A table top swings through 90 degrees on a hinge in each leg, and this piece, one in each wall of the leg's cast head, both carries the hinge bolt and brakes the swing. From the leg's middle plane, the head has a flat 29 mm spot face 29.6 mm out, with a 14 mm bore 6.5 mm deep behind it, and the bracket's steel cheek has its inner face 32 mm out and is slid on from the rim side during assembly. The bolt's plain shank is 10 mm and loads each piece with up to 1,300 N sideways; springs press the cheek inward with 900 N, which should give a drag of about 2.25 N m, dry and without care, in each of 8,000 pieces a year.

One piece can be bearing and brake if it has a wide flange. I mould it in PA6, which runs dry on steel.

The flange is 28 mm across and 2.4 mm thick, which fills the space between spot face and cheek. With a friction of 0.25 at a mean radius of 10 mm, 900 N gives 900 x 0.25 x 0.010 = 2.25 N m. The friction figure is to be tested on the painted cheek.

The body is 14.08 mm in diameter, for a light press in the 14 mm bore, and 6.5 mm long. The hole starts at 10.15 mm and widens slightly with the mould's draft. Bolt pressure is 1,300 / (10 x 8.9) = 15 MPa, modest for nylon. A 0.8 mm chamfer round the flange leads the cheek on, and a 0.4 mm one starts the press fit.

The model, in OpenSCAD:

```openscad
/*
Pivot bush. Pressed into the head; its flange is the hinge's friction face, and its chamfer leads the cheek on.

The origin is on the bolt's axis, in the plane of the head's spot face; +z runs into the bore, toward the leg's middle plane.
*/

$fn = 96;

light_draft = 0.6;
bush_d = 14;
bush_bore = 10.15;
bush_l = 6.5;
bush_flange_d = 28;
bush_flange_t = 2.4;

flange_chamfer = 0.8;
boss_chamfer = 0.4;

flange_r = bush_flange_d / 2;
boss_r = (bush_d + 0.08) / 2;
bore_r = bush_bore / 2;
bore_top_r = bore_r + (bush_flange_t + bush_l) * tan(light_draft);

module pivot_bush() {
    rotate_extrude()
        polygon([
            // flange
            [bore_r, -bush_flange_t],
            [flange_r - flange_chamfer, -bush_flange_t],
            [flange_r, -bush_flange_t + flange_chamfer],
            [flange_r, 0],
            // boss
            [boss_r, 0],
            [boss_r, bush_l - boss_chamfer],
            [boss_r - boss_chamfer, bush_l],
            // bore, wider toward the top
            [bore_top_r, bush_l],
        ]);
}

pivot_bush();
```
